- Closes the filler of a petrol tank, by hand, in gloves.
- Datum: the neck's axis and end face.
- Neck: HDPE, 40 mm outside, 34 mm bore. Right-hand thread, 5 mm pitch, two turns, 44 mm across its tips; tips 1.4 mm wide, flanks 20°; it starts 17 mm below the end face.
- Seal: rubber ring 28 x 40.8 mm, 2 mm thick, which stays in the cap and is pressed on the neck's end.
- The tank breathes elsewhere; the cap needs no vent.
- A vibrating engine housing passes 34 mm from the axis.
- Petrol, rain, -10 to 40 °C.
- 30,000 a year.

Petrol and hand torque call for a stiff plastic that does not swell much, so the cap is PA6.

The blown neck is not precise, so the thread needs depth. The cap's bore is 40.8 mm against tips of 44 mm, an overlap of 1.6 mm on each side. Its groove is 44.6 mm across and 1.6 mm wide, which leaves play round the neck's thread.

A groove nearly 2 mm deep cannot be stripped off a plain core. I mould the cap with a smooth bore and cut the thread on a lathe. A 45° lead-in helps the tool and the user, and a relief at the inner end lets the tool run out.

The bore's ceiling lies 1.6 mm above the neck's end, so the 2 mm seal is squeezed by 0.4 mm, a fifth.

Eight ribs give gloves a hold. They and the foot's rim stay within 28 mm of the axis, clear of the housing.

Untied, the cap can be lost at a refill, and an open tank spills petrol beside a hot engine. So a stub stands under the middle of its ceiling, 8 mm across and 8 mm long, with a blind hole up its axis, 2.8 mm across and 9 mm deep, which the plain core forms; the skirt would bar a drill from the side. The hole leaves 2.4 mm of the cap's top whole, and the lathe tool has 16 mm between stub and bore. A stainless 3.5 x 9.5 mm tapping screw in the hole holds the 1 mm thick eye of a petrol-proof cord, with a toggle that folds to pass the neck's 34 mm bore and catches behind it.

The part in FreeCAD (millimetres):

```python
"""Fuel cap. Its thread, grips the neck's for two turns, 1.6 deep; for want of an unscrewing mould it is chased, and runs out in a relief."""

from math import radians, tan
import FreeCAD as App
import Part
from FreeCAD import Vector

WALL, SLIGHT = 3, 0.6
NECK_PITCH = 5
CAP_R = 26
CAP_H = 24
THREAD_FLANK = 20
CAP_BORE = 20.4
CAP_ROOT = 22.3
CAP_GROOVE = 1.6
CAP_RELIEF = (-0.2, -7)
CAP_THREAD_START = -21.8
CAP_SEAL = (2, 28, 40.8)
TETHER_STUB = (8, 8)  # (diameter, length)
TETHER_HOLE = (2.8, 9)  # (diameter, depth), for the 3.5 tapping screw that holds the tether


def slope(angle):
    return tan(radians(angle))


def pin(d, z0, z1, draft=SLIGHT):
    """A round boss or hole of diameter d at z0, drafted toward z1."""
    length = z1 - z0
    return Part.makeCone(d / 2, d / 2 - length * slope(draft), length, Vector(0, 0, z0))


def thread(root, tip, width, z, turns):
    """The filler's right-hand trapezoidal thread, of that width at its tip, rising from z."""
    half = width / 2 + (tip - root) * slope(THREAD_FLANK)
    helix = Part.Wire(Part.makeHelix(NECK_PITCH, NECK_PITCH, root).Edges)
    profile = Part.makePolygon([
        Vector(root, 0, -half),
        Vector(tip, 0, -width / 2),
        Vector(tip, 0, width / 2),
        Vector(root, 0, half),
        Vector(root, 0, -half),
    ])
    turn = helix.makePipeShell([profile], True, True)
    return [turn.translated(Vector(0, 0, z + k * NECK_PITCH)) for k in range(turns)]


def rib_section(length, width, radius, inset, z):
    """A rectangle with rounded corners, drawn in by inset on all sides."""
    x, y = length / 2 - radius, width / 2 - radius
    centres = [(x, y), (-x, y), (-x, -y), (x, -y)]
    arcs = [
        Part.makeCircle(radius - inset, Vector(cx, cy, z), Vector(0, 0, 1), 90 * i, 90 * (i + 1))
        for i, (cx, cy) in enumerate(centres)
    ]
    edges = []
    for i, arc in enumerate(arcs):
        following = arcs[(i + 1) % 4]
        edges.append(arc)
        edges.append(Part.makeLine(arc.valueAt(arc.LastParameter), following.valueAt(following.FirstParameter)))
    return Part.Wire(edges)


def cap_blank():
    """Drawn from the neck's end, Z outward."""
    top = 2 + WALL
    foot = top - CAP_H
    rib_h = CAP_H + 0.6
    rib = Part.makeLoft(
        [
            rib_section(8, 3.6, 1.5, 0, foot),
            rib_section(8, 3.6, 1.5, rib_h * slope(2), foot + rib_h),
        ],
        True,
        True,
    ).translated(Vector(CAP_R - 3, 0, 0))
    ribs = [rib.rotated(Vector(0, 0, 0), Vector(0, 0, 1), 45 * k) for k in range(8)]
    body = pin(2 * (CAP_R - 1), foot, top, draft=1)
    top_face = max(body.Faces, key=lambda f: f.CenterOfMass.z)
    body = body.makeFillet(2, top_face.Edges)
    return (
        body.fuse(pin(2 * CAP_R + 2.4, foot, foot + 2.5))
        .multiFuse(ribs)
        .removeSplitter()
        .cut(pin(2 * CAP_BORE, foot, CAP_SEAL[0] - 0.4))
        .cut(pin(2 * CAP_ROOT + 0.4, foot, foot + 2.4, draft=45))  # the thread's lead-in
        .removeSplitter()
    )


relief = Part.makeCylinder(CAP_ROOT + 0.1, CAP_RELIEF[0] - CAP_RELIEF[1], Vector(0, 0, CAP_RELIEF[1]))

stub_end = CAP_SEAL[0] - 0.4 - TETHER_STUB[1]

result = (
    cap_blank()
    .cut(thread(CAP_BORE - 1, CAP_ROOT, CAP_GROOVE, CAP_THREAD_START, 4))
    .cut(relief)
    .fuse(pin(TETHER_STUB[0], stub_end, CAP_SEAL[0], draft=-SLIGHT))  # moulded, but drawn last: the relief's disc would cut it off
    .cut(pin(TETHER_HOLE[0], stub_end, stub_end + TETHER_HOLE[1]))
    .removeSplitter()
)
Part.show(result)
```
